A battery pack slides endwise into a cradle inside a prosthetic forearm. This part stops it sliding out or rattling, and a workshop must be able to remove it with a screwdriver. 150 a year.

Datum: the cradle's end face is z = 0, with the pack's axis at x = y = 0.
- The pack is 35 mm wide (x) and 13 mm thick (y), weighs 56 g and stands 3 mm proud of the face.
- The cradle has two round bosses, 6.4 mm across, at x -6, y ±10.4. Each has a 1.7 mm pilot hole, 6 mm deep.
- A rubber foot, 6 mm across and 2 mm thick, goes between this part and the pack and should be squeezed by about 0.4 mm.
- The pack's leads and plug need everything from x = 2 upward.
- There is free room up to z = 10.

The pack stands proud between two bosses, so the part is a small bridge with a foot on each. It is 27.2 mm long and only 6.4 mm wide, the width of the bosses, which leaves 4.8 mm to the plug's side.

The opening under it is 14 mm wide, 0.5 mm clear of the pack on each side. Its underside lies 4.6 mm above the cradle's face. That is 1.6 mm above the pack, so the 2 mm foot is squeezed by 0.4 mm. The span over the pack is 2 mm thick, ample for 56 g.

Two 2.2 mm tapping screws hold it. Their heads sink into 4.5 mm recesses and seat 2 mm above the feet, so a 6.5 mm screw reaches 4.5 mm into the 6 mm pilot. Its point takes 1.8 mm of that, which leaves 2.7 mm of full thread, still more than the screw's diameter.

It is powder printed in PA12: light, insulating next to the battery, and free of tooling at 150 a year.

The model, in CadQuery:

```python
"""Battery keeper. A bridge over the pack's end. With the forearm opened and the pack unplugged, two screws free it.

The cradle's end face lies at z = 78 here; x and y are the brief's."""

import cadquery as cq

BATTERY, BATTERY_X = (53, 35, 13), 28
KEEPER_SCREWS, KEEPER_GAP, KEEPER_THICK = ((-6, 10.4), (-6, -10.4)), 1.6, 2  # the gap squeezes a 2 mm rubber pad

BATTERY_END = BATTERY_X + BATTERY[0]
SLEEVE_END = BATTERY_END - 3
KEEPER_HALF, KEEPER_SEAT = 3.2, SLEEVE_END + 2

(x, y), under = KEEPER_SCREWS[0], BATTERY_END + KEEPER_GAP
keeper = (
    cq.Workplane("XY", origin=(x, 0, SLEEVE_END))
    .slot2D(2 * y + 2 * KEEPER_HALF, 2 * KEEPER_HALF, 90)
    .extrude(under + KEEPER_THICK - SLEEVE_END)
    .cut(
        cq.Workplane("XY", origin=(x, 0, under - 10))
        .box(10, BATTERY[2] + 1, 10, centered=(True, True, False))
    )
    .faces(">Z")
    .workplane(origin=(0, 0, 0))
    .pushPoints(KEEPER_SCREWS)
    .cboreHole(2.4, 4.5, under + KEEPER_THICK - KEEPER_SEAT)
)

result = keeper
```
